- Cross bar under a wafer cassette's nest on a mobile robot. Two bars carry each nest, and everything above stands on them.
- Datum: the bar's middle. The nest's two side plates, 8 mm thick, have their inner faces at ±117 mm and are screwed on from outside.
- Two rubber feet, 25 mm across with M6 threads, stand under the bar at ±100 mm. Their screws come from above.
- An earth lead with an M4 ring terminal is fixed to the underside of one bar in each nest. All bars should be alike.
- Load: half of a 6.5 kg loaded nest.
- Cleanroom: no flaking, no rust, no sharp edges.
- Needed: 480 a year.

At 32 N a bar, strength decides nothing here. The screws and feet set the section.

Flat bar of 30 x 10 mm in 6061 is sawn to 234 mm, so its ends space the side plates. Each end has two M4 threads, 10 mm deep and 16 mm apart. Two screws keep the bar from turning in the side plate, and the 10 mm height leaves 3 mm of metal above and below each thread. The 30 mm width covers the whole 25 mm foot.

The feet are screwed through 6.6 mm holes at ±100 mm, close to the side plates, so the load hardly bends the bar. An M4 thread in the middle takes the earth terminal. It is cut in every bar, which leaves one piece to stock.

Tumbling breaks the edges, and anodising gives a hard surface that doesn't flake. It insulates, so the threads and the earth terminal's seat are masked.

The model, in build123d:

```python
"""Nest bar, along y; the origin is in the middle of its underside."""

from types import SimpleNamespace as Sizes
from build123d import *

Y = Vector(0, 1, 0)
Z = Vector(0, 0, 1)
UP, DOWN = (Align.CENTER, Align.CENTER, Align.MIN), (Align.CENTER, Align.CENTER, Align.MAX)
SIDES = (1, -1)
PITCH = {2.5: 0.45, 3: 0.5, 4: 0.7, 5: 0.8, 6: 1, 8: 1.25, 10: 1.5}
CLEAR = {2.5: 2.9, 3: 3.4, 4: 4.5, 5: 5.5, 6: 6.6, 8: 9, 10: 11}
NEST = Sizes(y=-220, w=250, t=8, tilt=10, back=-218, front=80, high=102, foot=15, bars=(-156, 45), foot_y=100, bar=(30, 10), washer=0.7)
NEST_INSIDE = NEST.w - 2 * NEST.t


def frame(at, z=Z, x=None):
    """A place whose z points out of a face."""
    return Plane(at, x_dir=x, z_dir=z).location


def drill(places, d, depth):
    with Locations(*places):
        Cylinder(d / 2, depth, align=DOWN, mode=Mode.SUBTRACT)


def tap(places, m, depth):
    """A blind thread, with the tapping drill two pitches deeper."""
    drill(places, m, depth)
    drill(places, m - PITCH[m], depth + 2 * PITCH[m])


def both_edges(points):
    """Screws from both side plates into the bar between them."""
    return [frame((x, s * NEST_INSIDE / 2, z), Y * s) for x, z in points for s in SIDES]


BAR_EDGE = both_edges([(s * 8, NEST.bar[1] / 2) for s in SIDES])

with BuildPart() as bar:
    Box(NEST.bar[0], NEST_INSIDE, NEST.bar[1], align=UP)
    tap(BAR_EDGE, 4, 10)
    drill([Pos(0, s * NEST.foot_y, NEST.bar[1]) for s in SIDES], CLEAR[6], NEST.bar[1])
    drill([Pos(0, 0, NEST.bar[1])], 4, NEST.bar[1])

result = bar.part
```
